An inkjet print head must hang upright over the hat of a brake disc, and this part holds it out from a flat bar. The bar's face is the datum; it is 35 mm high and 10 mm thick, with two 6.6 mm holes 12 mm to each side of the head's axis. The head's axis lies 245 mm from that face. Its barrel is 34.9 mm in diameter, and with its cable it weighs about 1 kg. A machine post stands beside the arm for the first 40 mm, its flank 25 mm from the head's axis. The head is set by hand and taken out for cleaning. Make 15 a year.

The post settles the width: 44 mm leaves 3 mm beside it. A straight block of 6061 then does everything. It is 273 mm long and 25 mm thick, milled and anodised black.

A 35 mm bore takes the barrel with 0.1 mm of play, and leaves 4.5 mm of wall at each side. An M6 set screw through the 10.5 mm end wall clamps the head, so one key frees it. Two M6 threads, 17 mm deep, take the screws through the bar.

Stiffness is no trouble. With 10 N at the head, the arm sinks 10 × 245³ / (3 × 69,000 × 57,300) = 0.012 mm.

The model, in build123d:

```python
"""Marker arm."""

import math
from build123d import *

CENTRE = [(0, 0)]
CUT = Mode.SUBTRACT
PITCH = {3: 0.5, 4: 0.7, 5: 0.8, 6: 1, 8: 1.25, 10: 1.5, 12: 1.75, 20: 2.5}


def grid(us, vs):
    return [(u, v) for u in us for v in vs]


def plane_of(axis, a, b):
    return {"Z": Plane.XY.offset(min(a, b)), "X": Plane.YZ.offset(min(a, b)), "Y": Plane.XZ.offset(-max(a, b))}[axis]


def slab(outline, a, b, axis="Z", r=0, mode=Mode.ADD):
    """Extrudes an outline, with corners of radius r."""
    plane = plane_of(axis, a, b)
    with BuildSketch(plane) as sketch:
        Polygon(*outline, align=None)
        if r:
            fillet(sketch.vertices(), r)
    extrude(sketch.sketch, abs(b - a), dir=plane.z_dir, mode=mode)


def rect(u0, u1, v0, v1):
    return [(u0, v0), (u1, v0), (u1, v1), (u0, v1)]


def boss(d, a, b, points=CENTRE, axis="Z", mode=Mode.ADD):
    with BuildSketch(plane_of(axis, a, b)) as sketch:
        with Locations(*points):
            Circle(d / 2)
    extrude(sketch.sketch, abs(b - a), mode=mode)


def drill(d, a, b, points=CENTRE, axis="Z"):
    boss(d, a, b, points, axis, CUT)


def tap(d, a, b, points=CENTRE, axis="Z"):
    """A blind thread from the face at a to b; its core hole runs three pitches on."""
    drill(d, a, b, points, axis)
    drill(round(d - PITCH[d], 1), a, b + math.copysign(3 * PITCH[d], b - a), points, axis)


MARKER_REACH = 245
MARKER_ARM_HOLES = grid((-12, 12), [0])

with BuildPart() as part:
    slab(rect(-22, 22, 0, MARKER_REACH + 28), -12.5, 12.5)
    drill(35, -12.5, 12.5, [(0, MARKER_REACH)])
    tap(6, 0, 17, MARKER_ARM_HOLES, "Y")
    drill(6, MARKER_REACH, MARKER_REACH + 28, axis="Y")

result = part.part
```
